- Carries one upper roller of a scissor lift table, outboard of the arm frame.
- Distances are from the cart's centre plane.
- A cross tube, 30 mm outside with a 3 mm wall, ends at 83 mm. The arm, a 10 mm plate, lies from 83 to 93 mm; its end will be cut to suit. Both are weldable steel.
- The roller spans 163 to 189 mm, turns on a 16 mm lined bush and must not wander.
- The web of the roller's channel is at 202 mm.
- Load: up to 3.6 kN at the middle of the roller.
- Yard dust and damp.
- 3,000 needed a year.

The roller hangs 83 mm outside the arm, so bending decides the body: 3,600 N x 83 mm / 1,534 mm³ = 195 MPa at a diameter of 25 mm. S355 takes that and can be welded to arm and tube, which a hardened pin steel would make risky.

The axle is turned from bar. A 23.7 mm spigot goes 20 mm into the tube's 24 mm bore, so the tube shares the bending instead of leaving it to the weld. The 25 mm body then runs out through the arm to a shoulder at the roller.

The roller's seat is 15.9 mm in diameter and 26.5 mm long, which gives 0.5 mm of side play. Bending there is only 121 MPa. A 12 mm groove beyond it takes a retaining ring, where the roller's load no longer acts. The end stops about 8 mm short of the channel's web.

The part in CadQuery (millimetres):

```python
"""Stub axle. z = 0 is the spigot's inner end, 63 mm from the cart's centre plane; +z points outboard."""

import cadquery as cq

FLOAT = 0.5
PLAY = 0.1  # off a pin's diameter
WELD_GAP = 0.3
EDGE = 0.5
ARM_T = 10
PIN_D = 16
INNER_Y = 88
ROLLER_L = 26
ROLLER_Y = 163
STUB_D = 25
SPIGOT_L = 20
CROSS_TUBE_D = 30
CROSS_TUBE_T = 3
INNER_GAP = 2 * INNER_Y - ARM_T
TAIL = 3
CLIPS = {18: (12, 23, 1.3), 16: (12, 23, 1.3), 10: (8, 16, 1), 8: (6, 12, 0.7), 6: (4, 9, 0.7)}  # groove, outside, thickness
STUB_SPIGOT = (CROSS_TUBE_D - 2 * CROSS_TUBE_T - WELD_GAP, SPIGOT_L)  # in the cross tube, which takes the stub's bending
STUB_AXLE = (PIN_D, ROLLER_L + FLOAT, ROLLER_Y - (INNER_GAP + FLOAT) / 2)  # of S355, as its long head is welded to arm and tube

spigot_d, spigot_l = STUB_SPIGOT
d, grip, head = STUB_AXLE
groove, _, thickness = CLIPS[d]

result = (
    cq.Workplane("XY")
    .circle(spigot_d / 2).extrude(spigot_l)
    .faces(">Z").workplane().circle(STUB_D / 2).extrude(head)
    .faces(">Z").workplane().circle((d - PLAY) / 2).extrude(grip)
    .faces(">Z").workplane().circle(groove / 2).extrude(thickness + 0.05)
    .faces(">Z").workplane().circle((d - PLAY) / 2).extrude(TAIL)
    .faces("<Z or >Z").edges().chamfer(EDGE)
)
```
